- A loose bridge for a steel-string guitar: strings alone press it onto the soundboard, and it passes their vibration on.
- Datum: the soundboard's surface under the bridge's centre.
- Soundboard: spruce, arched across to a radius of 3,599 mm. Bars below it support it 48 mm either side of the centre.
- Two end pieces, 5 mm high, are glued to the soundboard 131 mm apart. The bridge must slide and turn a little between them.
- Strings: six, 10.8 mm apart, 0.28 to 1.17 mm thick. Their undersides pass about 18.6 mm up at the middle, following a 350 mm radius. Their sounding ends lie on a line slanting 2.5° to the bridge's length.
- Load: about 125 N down in all.
- Light weight makes it louder. Height is trimmed by sanding underneath.
- 1,000 a year.

Rosewood is hard enough for steel strings to bear on directly, so no separate saddle is needed. The bridge is milled and oiled.

It is 130 mm long, which leaves 0.5 mm at each end, and 14.5 mm wide at the foot. Between the feet it is arched clear of the soundboard over 64 mm. Each foot is thus centred over a supporting bar and is cut to the soundboard's radius.

The body narrows upward to a crest 2.5 mm wide and 19 mm high, slanted 2.5° so that thicker strings sound longer. Notches of 60° and 0.8 mm deep hold the strings sideways. They rise 5° toward the neck, so each string sounds from the crest's front edge.

To save weight, a slot 56 x 6 mm is cut from below up to 8 mm. Walls of 2.2 to 2.8 mm remain beside its top, and 11 mm of wood above it. The ends fall to 5 mm to meet the end pieces.

The part in CadQuery (millimetres):

```python
"""Bridge."""

import math

import cadquery as cq

RUNS = [(0, 360, 11), (0, 130, 42), (0, 140, 74), (54, 65, -55), (32, 82, 94), (0, 180, 14)]
CREASE_Y = 150
TAIL_SLOPE = 2
NECK_SLOPE = 3
TOP_R = 3600
SCALE = 670
JOINT_FRET = 14
NECK_SET = 1  # pitched back from the top
BOARD_T = 6
BOARD_R = 350
BRIDGE_L, BRIDGE_W, CREST_L, CREST_W = 130, 14.5, 66, 2.5
BRIDGE_H, BRIDGE_END_H = 19, 5
ARCH_L, ARCH_H, HOLLOW = 64, 3.5, (56, 6, 8)  # between the feet
SETBACK = 4.5
CREST_SKEW = 2.5  # the crest slants to the bridge's length, so that the thicker strings sound longer and stopped notes are in tune
NOTCH, NOTCH_RISE = 0.8, 5  # the notches rise toward the neck: each string sounds from the crest's front edge
BRIDGE_PITCH = 10.8


def body_length():
    """Length of the outline, from the end block to the neck block."""
    y, way = 0, 0
    for straight, radius, turn in RUNS:
        start, end = math.radians(way), math.radians(way + turn)
        y += straight * math.sin(start)
        y += math.copysign(radius, turn) * (math.cos(start) - math.cos(end))
        way += turn
    return y


def slope(angle):
    return math.tan(math.radians(angle))


def top_r(y):
    """Radius of the top's arch at y."""
    angle = TAIL_SLOPE if y < CREASE_Y else -NECK_SLOPE
    return TOP_R + (y - CREASE_Y) * slope(angle)


def fret_y(n):
    return SCALE * (2 ** (-n / 12) - 2 ** (-JOINT_FRET / 12))


def board_z(x):
    return BOARD_T - BOARD_R + math.sqrt(BOARD_R**2 - x**2)


BODY_L = body_length()
PITCH = NECK_SLOPE + NECK_SET
STRINGS = [k - 2.5 for k in range(6)]
BRIDGE_Y = BODY_L + (fret_y(0) - SCALE - SETBACK) * math.cos(math.radians(PITCH))
BRIDGE_NOTCHES = [
    (x, x * slope(CREST_SKEW), BRIDGE_H - NOTCH + board_z(x) - BOARD_T)
    for x in (s * BRIDGE_PITCH for s in STRINGS)
]

shoulder, r = BRIDGE_H + board_z(CREST_L / 2) - BOARD_T, top_r(BRIDGE_Y)
toe, sole, instep = (
    (x, math.sqrt(r**2 - x**2) - r) for x in (BRIDGE_L / 2, (BRIDGE_L + ARCH_L) / 4, ARCH_L / 2)
)

# the fall from crest to end is an arc that runs out level
end_z = toe[1] + BRIDGE_END_H
run, rise = (BRIDGE_L - CREST_L) / 2, shoulder - end_z
fall_r = (run**2 + rise**2) / (2 * rise)
half_turn = math.atan2(rise, run)
fall = (toe[0] - fall_r * math.sin(half_turn), end_z + fall_r * (1 - math.cos(half_turn)))

profile = (
    cq.Workplane("XZ")
    .moveTo(*instep)
    .threePointArc(sole, toe)  # the feet fit the top's arch
    .lineTo(toe[0], end_z)
    .threePointArc(fall, (CREST_L / 2, shoulder))
    .threePointArc((0, BRIDGE_H), (-CREST_L / 2, shoulder))
    .threePointArc((-fall[0], fall[1]), (-toe[0], end_z))
    .lineTo(-toe[0], toe[1])
    .threePointArc((-sole[0], sole[1]), (-instep[0], instep[1]))
    .threePointArc((0, ARCH_H), instep)
    .close()
    .extrude(BRIDGE_W, both=True)
)

bridge = (
    cq.Workplane("XY", origin=(0, 0, -1))
    .rect(BRIDGE_L + 2, BRIDGE_W)
    .transformed(offset=(0, 0, BRIDGE_END_H - 0.5))
    .rect(BRIDGE_L + 2, BRIDGE_W)
    .transformed(offset=(0, 0, BRIDGE_H - BRIDGE_END_H + 1.6), rotate=(0, 0, CREST_SKEW))
    .rect(BRIDGE_L + 2, CREST_W)
    .loft(ruled=True)
    .intersect(profile)
)

bridge = bridge.cut(cq.Workplane("XY").slot2D(*HOLLOW[:2]).extrude(HOLLOW[2]))

# string notches of 60 degrees
reach = cq.Vector(0, BRIDGE_W, BRIDGE_W * slope(NOTCH_RISE))
for root in BRIDGE_NOTCHES:
    vee = (
        cq.Workplane("XZ", origin=cq.Vector(*root) - reach)
        .polyline([(0, 0), (4 * slope(30), 4), (-4 * slope(30), 4)])
        .close()
        .val()
    )
    bridge = bridge.cut(cq.Workplane(obj=cq.Solid.extrudeLinear(vee, [], reach * 2)))

result = bridge
```
